Two of these keep a 15 mm wide toothed belt on its pulley, one at each end of the teeth, and turn with it at 3000 rpm. From the pulley's end face, where the teeth are 12.6 mm across, there is 1.1 mm to the inner ring of a ball bearing. That ring is 11.5 mm across. The bearing's shield, out to 16.4 mm diameter, lies 0.3 mm behind that ring's face; shield and outer ring stand still. The shaft between is 8.01 mm in diameter, and the belt's back runs at 15 mm diameter. The part sits inside a 19 mm bore. The belt's edge only brushes it. A year's need is 1000.

The flange is also the spacer between pulley and bearing, so its thickness must be true and its faces parallel. Turning, reaming and parting from bar gives both, and stainless 303 cuts cleanly and stands the belt's rubbing.
- The disc is 16 mm across, 0.5 mm higher than the belt's back all round, and 1.5 mm clear of the bore.
- On the belt's side it is flat to 13 mm, so it seats on the whole pulley face. From there it flares back by 0.3 mm to lead the belt in.
- On the bearing's side a 10.5 mm hub stands 0.3 mm proud. It touches only the inner ring, and leaves 0.6 mm between the disc and the still shield.
- The 8.03 mm bore slides over the shaft. A 0.4 mm chamfer on the pulley's side clears the corner at the shaft's shoulder.

The part in CadQuery (millimetres):

```python
"""Drive flange."""

import cadquery as cq

LEAD_IN = 0.4
FLANGE_D, FLANGE_T, FLANGE_L, FLARE_D, FLARE = 16, 0.8, 1.1, 13, 0.3  # the flare leads the belt in
DRIVE_D = 8
DRIVE_HUB = 10.5
SLIP_FIT = 0.03

shaft = DRIVE_D
hub = DRIVE_HUB

flange = (
    cq.Workplane("XZ")
    .polyline([
        (0, -FLANGE_L),
        (hub / 2, -FLANGE_L),
        (hub / 2, -FLANGE_T),
        (FLANGE_D / 2, -FLANGE_T),
        (FLANGE_D / 2, -FLARE),
        (FLARE_D / 2, 0),
        (0, 0),
    ])
    .close()
    .revolve(360, (0, 0, 0), (0, 1, 0))
    .faces(">Z")
    .workplane()
    .hole(shaft + SLIP_FIT)
    .faces(">Z")
    .edges(cq.selectors.RadiusNthSelector(0))
    .chamfer(LEAD_IN)
)

result = flange
```
